The first gear of a micro servo's train sits on the motor's shaft and turns at up to 20,000 rpm. At stall it passes on 1.33 mN m. Heights are in mm from its lower face.

- Shaft: 1.0 diameter, with a straight knurl of 10 teeth, 1.03 over the tips and 0.95 at the roots. It ends at 1.6. Nothing else may be needed to hold the gear.
- Mate: an acetal wheel of 45 teeth, module 0.2, pressure angle 20 degrees, shifted in by 0.5 module, tip diameter 9.24. Its teeth are thinned by 0.04 for backlash. Centres are 5.5 apart; its face lies from 0.3 to 1.1.
- Another wheel, radius 4.78, turns above on the mate's axis, its underside at 2.4.
- A little grease, room temperature, 20,000 pieces a year.

Centres of 5.5 mm and 45 teeth at module 0.2 leave ten teeth for the pinion. Unshifted, ten teeth at 20° would be undercut, which takes a shift of at least 7/17 = 0.41 to avoid. The mate's shift of 0.5 inward allows 0.5 outward here, and that also thickens the roots. The load is small: 1.33 mN m at 1.0 mm pitch radius is 1.3 N.

It is moulded in PA6, because nylon on acetal wears better than acetal on itself.

The bore is 0.99 mm and blind. It is pressed over the knurl until it stops on the shaft's end at 1.6, which sets the height without a gauge. Between bore and tooth roots 0.35 mm of rim is left, and 0.2 at the bore's mouth; the press fit strains it.

The gear is 2.2 mm high and so passes 0.2 under the wheel above. The closed top leaves a face for the gate. Lead-ins of 0.3 mm on the teeth and at the bore's mouth help assembly.

The part in CadQuery (millimetres):

```python
"""Motor pinion."""

import math
import cadquery as cq

LEAD_IN = 0.3
STAGES = [(10, 45, 0.2), (11, 38, 0.25), (12, 37, 0.25), (9, 26, 0.35)]
TOOTH_FORMS = [(0.5, 0.9, 1.1), (0.25, 1.05, 0.9), (0.3, 1.05, 0.9), (0.3, 1.0, 0.9)]
PRESSURE, ROOT_GAP = 20, 0.2  # the gap under the mate's tips is in modules
CENTRES = [m * (small + large) / 2 for small, large, m in STAGES]
GRIP = 0.01  # the bore is this much smaller than the shaft's plain diameter
PINION_H = 2.2
PINION_BORE = 1.6
MOTOR_SHAFT_D = 1.0


def polar(radius, angle):
    return radius * math.cos(math.radians(angle)), radius * math.sin(math.radians(angle))


def tips(stage):
    """Tip radii of a stage's pinion and wheel."""
    (small, large, module), (shift, pinion_addendum, wheel_addendum) = STAGES[stage], TOOTH_FORMS[stage]
    return module * (small / 2 + shift + pinion_addendum), module * (large / 2 - shift + wheel_addendum)


def teeth(stage, member, shift, thinning):
    """The outline of a stage's pinion (member 0) or wheel (1), with one tooth on +x: involute as deep as its mate touches, and a round root below."""
    alpha, module, centres = math.radians(PRESSURE), STAGES[stage][2], CENTRES[stage]
    count, tip, mate_tip = STAGES[stage][member], tips(stage)[member], tips(stage)[1 - member]
    pitch, step = module * count / 2, 360 / count
    base, mate_base = pitch * math.cos(alpha), (centres - pitch) * math.cos(alpha)
    start = math.hypot(base, centres * math.sin(alpha) - math.sqrt(mate_tip**2 - mate_base**2))
    root = centres - mate_tip - ROOT_GAP * module
    thickness = module * (math.pi / 2 + 2 * shift * math.tan(alpha)) - thinning

    def half(radius):
        roll = math.acos(base / radius)
        return math.degrees(thickness / (2 * pitch) + math.tan(alpha) - alpha - math.tan(roll) + roll)

    radii = [start + (tip - start) * f for f in (0, 0.05, 0.15, 0.4, 0.7, 1)]
    slope = half(start) - math.degrees(math.acos(base / start))
    foot, flank, gap = (cq.Vector(*polar(*p)) for p in ((start, half(start)), (1, slope), (1, step / 2)))
    corner = foot - flank * ((foot.dot(gap) - root) / flank.dot(gap))
    corner_radius, corner_angle = corner.Length, math.degrees(math.atan2(corner.y, corner.x))

    outline = cq.Workplane("XY").moveTo(*polar(start, -half(start)))
    for k in range(count):
        middle, following = k * step, (k + 1) * step
        outline = (
            outline.spline([polar(r, middle - half(r)) for r in radii[1:]], includeCurrent=True)
            .threePointArc(polar(tip, middle), polar(tip, middle + half(tip)))
            .spline([polar(r, middle + half(r)) for r in radii[-2::-1]], includeCurrent=True)
            .bezier(
                [polar(corner_radius, middle + corner_angle), polar(root, middle + step / 2)],
                includeCurrent=True,
            )
            .bezier(
                [polar(corner_radius, following - corner_angle), polar(start, following - half(start))],
                includeCurrent=True,
            )
        )
    # cleaning joins the two halves of each root into one curve
    return cq.Sketch().face(outline.close().val()).clean()


def pinion(stage):
    return teeth(stage, 0, TOOTH_FORMS[stage][0], 0)


def end_chamfer(radius, z, size):
    """The ring that is turned off the upper ends of teeth with that tip radius."""
    return (
        cq.Workplane("XZ")
        .polyline([(radius - 2 * size, z + size), (radius + size, z - 2 * size), (radius + size, z + size)])
        .close()
        .revolve(360, (0, 0), (0, 1))
    )


bore = MOTOR_SHAFT_D - GRIP
shaft_hole = (
    cq.Workplane("XZ")
    .polyline(
        [
            (0, 0),
            (bore / 2 + LEAD_IN / 2, 0),
            (bore / 2, LEAD_IN),
            (bore / 2, PINION_BORE),
            (0, PINION_BORE),
        ]
    )
    .close()
    .revolve(360, (0, 0), (0, 1))
)

result = (
    cq.Workplane("XY")
    .placeSketch(pinion(0))
    .extrude(PINION_H)
    .cut(end_chamfer(tips(0)[0], PINION_H, LEAD_IN))
    .cut(shaft_hole)
)
```
